Four corner posts carry the frame from which a 38 kg picking robot hangs. Datum: the machine bed, z = 0.

Two top rails, 80 mm high, meet each post on neighbouring faces, with their upper sides at z = 1190, where the post ends too. One low rail of the same height meets one of these faces, now centred on z = 120; fitters want to shift it on site. Bought corner brackets, 78 mm wide, hold each rail from below. Each leg has two M8 screws 40 mm apart across the post, at z = 1065 for the top rails and z = 35 for the low one.

Robot and stand weigh 108 kg together, and the robot shakes the top sideways with about 100 N, to and fro. The hall is dry but cleaned with damp cloths. We use 240 posts a year.

The movable low rail decides it: screws must hold at any height, so I take slotted profile and slot nuts instead of a tube with tapped holes. Aluminium 6063-T6 profile of 80 x 80 mm has two slots on every side, 40 mm apart, which matches the brackets.

The weight is no issue: 108 kg over four posts is about 265 N each. Sideways shaking is what asks for size. A section of 80 mm is some 16 times as stiff in bending as one of the same form at 40 mm, and it gives the brackets their full width.

The only work is two square saw cuts, 1190 mm apart. The post is anodised against damp. Open slots collect dust, which is the price of the adjustment.

The model, in build123d:

```python
"""Post."""

from math import cos, radians, sin
from build123d import *

SHOULDER_Z = 840
SEAM_Z = SHOULDER_Z + 178
PAD_Z = 92
PROFILE, SLOT_PITCH, SLOT_W, SLOT_LIP, SLOT_INSIDE, SLOT_DEPTH, PROFILE_WALL = 80, 40, 8.2, 4.5, 20, 12.2, 2.4
STAND_H = SEAM_Z + PAD_Z + PROFILE
SKIN = 3


def polar(r, angle):
    return r * cos(radians(angle)), r * sin(radians(angle))


def circle_of(d, count, start=0):
    return [polar(d / 2, start + k * 360 / count) for k in range(count)]


def profile_section():
    """Corners of the profile's outline, and of its voids."""
    half, w, wide = PROFILE / 2, SLOT_W / 2, SLOT_INSIDE / 2
    slot = [(-w, 0), (-w, SLOT_LIP), (-wide, SLOT_LIP), (-wide, SLOT_LIP + 2.5), (-w - 0.7, SLOT_DEPTH)]
    slot += [(-u, v) for u, v in slot[::-1]]
    side = [(1.5 - half, -half), *[(c + u, v - half) for c in (-SLOT_PITCH / 2, SLOT_PITCH / 2) for u, v in slot], (half - 1.5, -half)]
    core, web = half - SLOT_DEPTH - PROFILE_WALL, SLOT_PITCH / 2 - 6.5
    neck, out = SLOT_PITCH / 2 - wide - PROFILE_WALL, half - SKIN
    cross = [(-web, -web), (-web, -core), (-neck, neck - web - core), (-neck, -out), (neck, -out), (neck, neck - web - core), (web, -core)]
    corner = half - PROFILE_WALL, SLOT_PITCH / 2 + wide + PROFILE_WALL
    quarters = lambda points: [[tuple(round(c, 2) for c in tuple(Vector(*p).rotate(Axis.Z, a))[:2]) for p in points] for a in range(0, 360, 90)]
    voids = [sum(quarters(cross), []), *quarters([(SLOT_PITCH / 2 + x, SLOT_PITCH / 2 + y) for x, y in circle_of(7, 12)]),
            *quarters([(corner[i], corner[j]) for i, j in ((0, 0), (1, 0), (1, 1), (0, 1))])]
    return sum(quarters(side), []), voids


start = 0
end = STAND_H

rim, voids = profile_section()
section = Face(Wire.make_polygon(rim), [Wire.make_polygon(v) for v in voids])
with BuildPart() as bar:
    extrude(Pos(0, 0, start) * section, end - start, dir=(0, 0, 1))

result = bar.part
```
